A standard steering servo has to stand upright above the deck of a classroom rover, 500 a year. The datum is the servo's output axis at the deck's top face, x to the left. The servo's body is 40.4 x 20 mm, centred at x = 10.1, and its ears, 54.5 mm long and 2.5 mm thick, have their underside at 28 mm. The body reaches 26.7 mm below that face and 10 mm above it. Four ear holes lie 49.5 x 10 mm apart. The steering link pulls along x with up to 240 N, 55 mm above the deck. A post's face stands at x = 43, and the servo's lead leaves low down at the end toward −x.

The link's pull decides which way the bracket faces. I bend a hat section whose two legs run along x, so the 240 N passes through them edgewise, where 2 mm sheet is stiff. The overturning moment is 240 N x 55 mm = 13 N m; over feet screwed 44 mm apart, that is 150 N a screw.

The servo hangs under the hat, its ears against the top, which sets the height at 32.5 mm. Its upper part stands out through a 41 x 20.6 mm window. The body keeps 1.3 mm above the deck, and the lead leaves through the open end without being threaded through a hole.

The bracket is 62 mm long and ends about 2 mm short of the post. The legs stand 34 mm apart inside, with room for nuts under the ears. Four bends at an inner radius of 2 mm call for 5052-H32, which bends where harder alloys crack. All eight screw holes are 3.4 mm.

The model, in FreeCAD:

```python
"""Servo bracket.

x = 0 is the bracket's middle, 10.1 to the left of the servo's output axis; z = 0 is the deck's top face.
"""

import FreeCAD as App
import Part
from FreeCAD import Vector

PLATE = 3
CLEARANCE = 38
LOWER_TOP = CLEARANCE + PLATE
CLEAR = {3: 3.4, 4: 4.5, 5: 5.5, 6: 6.6}  # clearance holes, ISO 273 medium
SERVO_Z = 69
SERVO_L = 40.4
SERVO_W = 20
SERVO_EAR_T = 2.5
SERVO_HOLES = (49.5, 10)
HAT_T, HAT_L, HAT_W, HAT_FOOT, HAT_HOLES = 2, 62, 38, 17, (44, 60)
HAT_H = SERVO_Z + SERVO_EAR_T + HAT_T - LOWER_TOP  # the servo hangs under it, so its lead passes no window
HAT_WINDOW = (SERVO_L + 0.6, SERVO_W + 0.6)


def mirrored_outline(side):
    """The closed outline of a plate from the corners of its left side."""
    return [*side, *[(-x, y) for x, y in reversed(side)]]


leg, toe = HAT_W / 2, HAT_W / 2 + HAT_FOOT
side = [(toe, 0), (toe, HAT_T), (leg, HAT_T), (leg, HAT_H)]
inside = [(leg - HAT_T, HAT_H - HAT_T), (leg - HAT_T, 0)]
outline = [*mirrored_outline(side), *[(-y, z) for y, z in reversed(inside)], *inside]
points = [Vector(-HAT_L / 2, y, z) for y, z in outline]
section = Part.Face(Part.makePolygon(points + points[:1]))
bracket = section.extrude(Vector(HAT_L, 0, 0))
for y, z, r in ((leg, HAT_H, 2 * HAT_T), (leg - HAT_T, 0, 2 * HAT_T), (leg, HAT_T, HAT_T), (leg - HAT_T, HAT_H - HAT_T, HAT_T)):
    corners = []
    for e in bracket.Edges:
        c = e.CenterOfMass
        if abs(c.x) + abs(abs(c.y) - y) + abs(c.z - z) < 0.01:
            corners.append(e)
    bracket = bracket.makeFillet(r, corners)

length, width = HAT_WINDOW
cutters = [Part.makeBox(length, width, HAT_H + 2, Vector(-length / 2, -width / 2, -1))]
for dx, dy in (SERVO_HOLES, HAT_HOLES):
    for x in (-dx / 2, dx / 2):
        for y in (-dy / 2, dy / 2):
            cutters.append(Part.makeCylinder(CLEAR[3] / 2, HAT_H + 2, Vector(x, y, -1)))
bracket = bracket.cut(cutters)

result = bracket
Part.show(result)
```
